Design the cover of an electronics box on the side of a small test vehicle. Quantity: one. The box's lower half ends in a flat seam of 204 x 94 mm with 4 mm corner radii. Datum: the seam's centre, x lengthwise, z up.

- Four M3 inserts lie in the lower half at (±97.5, ±42.5). The screws are 18 mm long.
- The tallest item inside, a relay, stands 11.5 mm above the seam.
- Cables leave through the lower long wall, which is 2 mm thick. Their split grommets are centred on the seam, so each half holds half a grommet: 16 mm at x = -65 and 13, 14 mm at x = -36 and -12, 8 mm at x = 33 and 46.
- All plugs and fuses must be reachable once the cover is off.
- Dry use, 5 to 35 °C, light knocks only.

With one piece to make and six half-round cable notches in its edge, printing in PA12 needs no tool and gives the notches for nothing. The lid is a shallow tray, 14 mm deep with 2 mm walls and roof. That leaves 12 mm inside, half a millimetre over the relay.

Splitting the box at the grommets' centreline means the cables are laid in with their plugs already fitted, and the lid clamps them as it closes. None of these plugs has to pass through a hole.

Solid 8 mm columns stand in the corners, each with a 3.4 mm hole through the full 14 mm. The screws press column on column, so tightening them does not bend the roof. An 18 mm screw then reaches 4 mm into its insert.

The model, in FreeCAD:

```python
"""Tray lid. The seam's centre lies at (-144, 45, -23), and the lid rises from it toward +y."""

import FreeCAD as App
import Part
from FreeCAD import Vector

LEFT, RIGHT = -1, 1
SIDES = {LEFT: "left", RIGHT: "right"}
YN = Vector(0, -1, 0)
ZP = Vector(0, 0, 1)
CLEAR = {3: 3.4, 4: 4.5, 5: 5.5, 6: 6.6, 8: 9}  # ISO 273, medium
TRAY_X, TRAY_Z, TRAY_SEAM, TRAY_TOP, TRAY_T, TRAY_BOSS = (-246, -42), (-70, 24), 45, 59, 2, 8
BOARD_AT = (-158, -9)
OUTLETS = {"front": (51, 5), "left hub": (22, 3), "right hub": (-2, 3), "resistor": (-27, 4)}  # Mega-Fit sockets: x, pairs of poles
GROMMET_D, HARNESS_GROMMET_D, LEAD_GROMMET_D = 14, 16, 8
LEAD_OUTLETS = {"left swing": -47, "right swing": -60}


def plain(at, along, d, depth):
    return Part.makeCylinder(d / 2, depth, Vector(*at), along)


def corners(a, b):
    return [(u * a, v * b) for u in (-1, 1) for v in (-1, 1)]


TRAY_MIDDLE, TRAY_SIZE = (sum(TRAY_X) / 2, sum(TRAY_Z) / 2), (TRAY_X[1] - TRAY_X[0], TRAY_Z[1] - TRAY_Z[0])
LID_SCREWS = [(TRAY_MIDDLE[0] + x, TRAY_MIDDLE[1] + z) for x, z in corners(*[(v - TRAY_BOSS) / 2 - 0.5 for v in TRAY_SIZE])]
LID_HOLES = [plain((x, TRAY_TOP, z), YN, CLEAR[3], TRAY_TOP - TRAY_SEAM) for x, z in LID_SCREWS]
GROMMET_HOLES, HARNESS_GROMMET_HOLES, LEAD_GROMMET_HOLES = [[plain((BOARD_AT[0] - x, TRAY_SEAM, TRAY_Z[0]), ZP, d, TRAY_T) for x in row] for d, row in (
    (GROMMET_D, [OUTLETS[f"{n} hub"][0] for n in SIDES.values()]), (HARNESS_GROMMET_D, [OUTLETS[n][0] for n in ("front", "resistor")]), (LEAD_GROMMET_D, LEAD_OUTLETS.values()))]


def tray_half(closed):
    """One half of the box, from its closed face to the seam; the grommets are clamped between the two."""
    depth = abs(closed - TRAY_SEAM)
    part = Part.makeBox(TRAY_SIZE[0], depth, TRAY_SIZE[1], Vector(TRAY_X[0], min(closed, TRAY_SEAM), TRAY_Z[0]))
    part = part.makeFillet(TRAY_BOSS / 2, [e for e in part.Edges if e.BoundBox.YLength > depth / 2])

    low = TRAY_SEAM if closed > TRAY_SEAM else closed + TRAY_T
    width, height = [v - 2 * TRAY_T for v in TRAY_SIZE]
    cavity = Part.makeBox(width, depth - TRAY_T, height, Vector(TRAY_X[0] + TRAY_T, low, TRAY_Z[0] + TRAY_T))
    cavity = cavity.cut([Part.makeCylinder(TRAY_BOSS / 2, depth - TRAY_T, Vector(x, low, z), Vector(0, 1, 0)) for x, z in LID_SCREWS])

    return part.cut(cavity).cut(GROMMET_HOLES + HARNESS_GROMMET_HOLES + LEAD_GROMMET_HOLES)


result = tray_half(TRAY_TOP).cut(LID_HOLES).removeSplitter()
Part.show(result)
```
